Please design the piece that joins a landing leg to the underside of a drone's frame corner. One design should fit all four corners, which are mirror images in pairs. We build 500 drones a year, so 2,000 pieces.

Datum: the corner bolt, at the frame's flat underside. M6 bolts come down there, at 72 mm along the rail, and at 36 and 72 mm along the beam, which is square to the rail. Each bolt brings a 9 mm aluminium sleeve, cut to your thickness, that carries its clamping force. The sleeve's 12 mm flange, 1.6 mm thick, lies between your piece and the nut, and holds the piece up.

The leg is a 28 mm tube with a 1.5 mm wall, square to the underside and centred on the corner bolt, whose nut fits inside it. It bends outward 94 mm below the underside.

A 2 g landing on one side puts 1,060 N up the leg, 190 N sideways at that bend and 50 N m lengthwise. Outdoor, wet.

Two thousand identical pieces a year pay for a mould, so this is an injection moulding in glass-filled nylon. The bolt pattern isn't symmetric, but the corners are mirrored. I therefore give both flange legs holes at 36 and 72 mm. One hole stays empty at each corner, and a single mould serves all four.

The L-shaped flange is 4 mm thick, with 9.1 mm holes for the sleeves. The tube stands against its underside, where 1,060 N on 125 mm2 of tube end is 8.5 MPa.

The socket is 68 mm deep, so the 50 N m puts about 740 N on its mouth, and the sideways load 190 x 90 / 68 = 250 N. Its bore is opened to 28.5 mm after moulding, which gives a straight hole despite the draft. Two screws through its outer sides, 32 mm down, hold the tube.

Pairs of thin gussets run out under rail and beam. They stiffen the flange without a thick section.

The model, in CadQuery:

```python
"""Leg mount. A corner flange, the leg's socket, and a pair of gussets under rail and beam."""

from math import radians, tan
import cadquery as cq

CLEAR = {3: 3.4, 4: 4.5, 5: 5.5, 6: 6.6, 8: 9}  # clearance holes of metric screws
RAIL_W = 35
BOLT_STEP = 36
LEG_D = 28
MOUNT_T, MOUNT_DEPTH, MOUNT_SCREW, LEG_SEAT = 4, 72, 32, LEG_D + 0.5
LIMITER_D = 9
DOWN = "YX"  # sketch (y, x), heights along -z

MOUNT_BOLTS = [p for step in (BOLT_STEP, 2 * BOLT_STEP) for p in ((-step, 0), (0, -step))] + [(0, 0)]

reach, half = 2 * BOLT_STEP + 11, RAIL_W / 2
gusset = [(0, -MOUNT_T), (-reach + 1, -MOUNT_T), (-reach + 14, -30), (-48, -50), (-14, -MOUNT_DEPTH + 3), (0, -MOUNT_DEPTH + 3)]

# corner flange, one drafted arm along each axis
long, wide = reach + half + 1, 2 * half + 1
arm_y = cq.Workplane(DOWN).moveTo(-reach, -half).rect(long, wide, centered=False).extrude(MOUNT_T, taper=3)
arm_x = cq.Workplane(DOWN).moveTo(-half, -reach).rect(wide, long, centered=False).extrude(MOUNT_T, taper=3)

# outside of the leg's socket
socket_r = LEG_D / 2 + 4
tip_r = socket_r - (MOUNT_DEPTH - MOUNT_T) * tan(radians(0.8))
socket = (
    cq.Workplane("XZ")
    .polyline([(0, -MOUNT_T), (socket_r, -MOUNT_T), (tip_r, -MOUNT_DEPTH), (0, -MOUNT_DEPTH)])
    .close()
    .revolve(360, (0, 0), (0, 1))
)

# drafted gussets, trimmed to their outline
pair = (
    cq.Workplane(DOWN)
    .workplane(offset=MOUNT_T)
    .pushPoints([(side * 11.1, -(reach + 4) / 2) for side in (1, -1)])
    .rect(3.4, reach - 4)
    .extrude(MOUNT_DEPTH - MOUNT_T, taper=0.6)
    .intersect(cq.Workplane("XZ").polyline(gusset).close().extrude(20, both=True))
)

# seat of the leg, with a lead-in at the mouth
seat_r = LEG_SEAT / 2
seat = (
    cq.Workplane("XZ")
    .polyline([
        (0, -MOUNT_DEPTH),
        (seat_r + 0.8, -MOUNT_DEPTH),
        (seat_r, 0.8 - MOUNT_DEPTH),
        (seat_r, -MOUNT_T),
        (0, -MOUNT_T),
    ])
    .close()
    .revolve(360, (0, 0), (0, 1))
)

# screw holes through the socket's wall
screw_x = cq.Workplane("YZ", origin=(19, 0, -MOUNT_SCREW)).circle(CLEAR[5] / 2).extrude(-8)
screw_y = cq.Workplane("XZ", origin=(0, 19, -MOUNT_SCREW)).circle(CLEAR[5] / 2).extrude(8)

mount = (
    arm_x.union(arm_y)
    .union(socket)
    .union(pair)
    .union(pair.rotate((0, 0, 0), (0, 0, 1), 90))
    .cut(seat)
    .cut(screw_x)
    .cut(screw_y)
)

bolts = cq.Workplane("XY").pushPoints(MOUNT_BOLTS).circle((LIMITER_D + 0.1) / 2).extrude(-MOUNT_T)

result = mount.cut(bolts)
```
